- Keeps a micrometer's scale sleeve where the user sets it, yet lets a small pin spanner turn it.
- Datum: common axis of the sleeve and the tube inside it.
- The scale sleeve's bore is 12 mm; the spring pushes outward on it.
- The tube inside has a groove all round, 10.4 mm in diameter and 14.5 mm long, between shoulders of 11.95 mm. The spring lives in this groove.
- Holding torque: at least 0.1 N·m.
- It is laid in from the side before the sleeve is pushed over it.
- Moved only at zero setting, by a few degrees. Light oil, room temperature.
- 3,000 a year.

Only 0.8 mm lies between groove floor and bore, too little for a coil or a plunger. A bowed strip of spring steel fits: its two ends stand on the groove's floor and its crown presses on the sleeve.

The strip is 0.4 mm thick and 14 mm wide, which leaves 0.5 mm of play along the 14.5 mm groove. As fitted, its inner radius is about 4.8 mm over an arc of 126°. This is tighter than the groove's own 5.2 mm, so the middle stands off the floor and can flex.

It is cut from hard strip and bowed 8° further than it sits, to an arc of 134° with an inner radius of about 4.5 mm, so that it pushes once the sleeve is on. The large bend radius, about eleven times the thickness, suits hard strip. The holding torque is estimated at 0.13 N·m and is to be tested.

The part in CadQuery (millimetres):

```python
"""Sleeve spring, drawn as fitted, not as bowed.

The datum axis runs along Y, 2.98 mm below the origin; the crown points to +Z.
"""

from math import asin, cos, degrees, radians, sin
import cadquery as cq

BARREL_D = 12
LEAF_W = 14
LEAF_T = 0.4
LEAF_WRAP = 110
GROOVE_D = 10.4
LEAF_L, LEAF_FLOOR = GROOVE_D * sin(radians(LEAF_WRAP / 2)), GROOVE_D / 2 * cos(radians(LEAF_WRAP / 2))
LEAF_RISE = BARREL_D / 2 - LEAF_FLOOR - LEAF_T
LEAF_R = LEAF_L**2 / (8 * LEAF_RISE) + LEAF_RISE / 2
LEAF_ANGLE = 2 * degrees(asin(LEAF_L / 2 / LEAF_R))

half = radians(LEAF_ANGLE / 2)
inner, outer = [
    [(r * sin(a), r * cos(a) - LEAF_R + LEAF_RISE) for a in (-half, 0, half)]
    for r in (LEAF_R, LEAF_R + LEAF_T)
]
leaf = (
    cq.Workplane("XZ")
    .moveTo(*inner[0])
    .threePointArc(inner[1], inner[2])
    .lineTo(*outer[2])
    .threePointArc(outer[1], outer[0])
    .close()
    .extrude(LEAF_W / 2, both=True)
)

result = leaf
```
